A robot arm stands on a welded steel pedestal, and this part spreads the load from its upright, a square steel tube of 100 mm with a 4 mm wall and corners of 8 mm radius, into a machine bed with four M12 anchors on a 160 mm square around the same centre. The bed has 230 mm square free for it. Braking arms tip the pedestal with up to 560 N m in any direction, the tube must be able to breathe when the welded pedestal is baked after coating, rinse water runs over it, and 3,000 a year are built.

The tube is steel and is welded on, so the foot is a plain S235 plate, cut by laser and powder coated together with the finished pedestal.

A side of 200 mm leaves 20 mm from each anchor's centre to the edge and stays well within the bed's 230 mm. The holes are 13.5 mm, to allow for anchors that are slightly out of place.

Tipping over a corner is the worst case. One anchor then pulls with 560 / 0.226 = 2.5 kN, 46 mm from the tube's rounded corner. Across the 148 mm of plate there, 12 mm of thickness gives 113,000 / 3,550 = 32 MPa. I want it that low because any bending here is magnified at the tool.

A 30 mm hole in the middle vents the tube. All edges are broken by 0.4 mm, for hands and for the powder, which thins on sharp edges.

CAD program (CadQuery, mm):

```python
"""Pedestal foot."""

import cadquery as cq

BREAK = 0.4
CLEAR = {3: 3.4, 4: 4.5, 5: 5.5, 6: 6.6, 8: 9, 10: 11, 12: 13.5}


def corners(x, y):
    return (x, -y), (x, y), (-x, y), (-x, -y)


FOOT_PLATE, FOOT_PLATE_T, ANCHORS = 200, 12, corners(80, 80)
VENT_D = 30  # vents the column

result = (
    cq.Workplane("XY")
    .box(FOOT_PLATE, FOOT_PLATE, FOOT_PLATE_T, centered=(True, True, False))
    .edges("|Z")
    .fillet(4)
    .faces(">Z")
    .workplane(origin=(0, 0, FOOT_PLATE_T))
    .hole(VENT_D)
    .pushPoints(ANCHORS)
    .hole(CLEAR[12])
    .faces("|Z")
    .edges()
    .chamfer(BREAK)
)
```
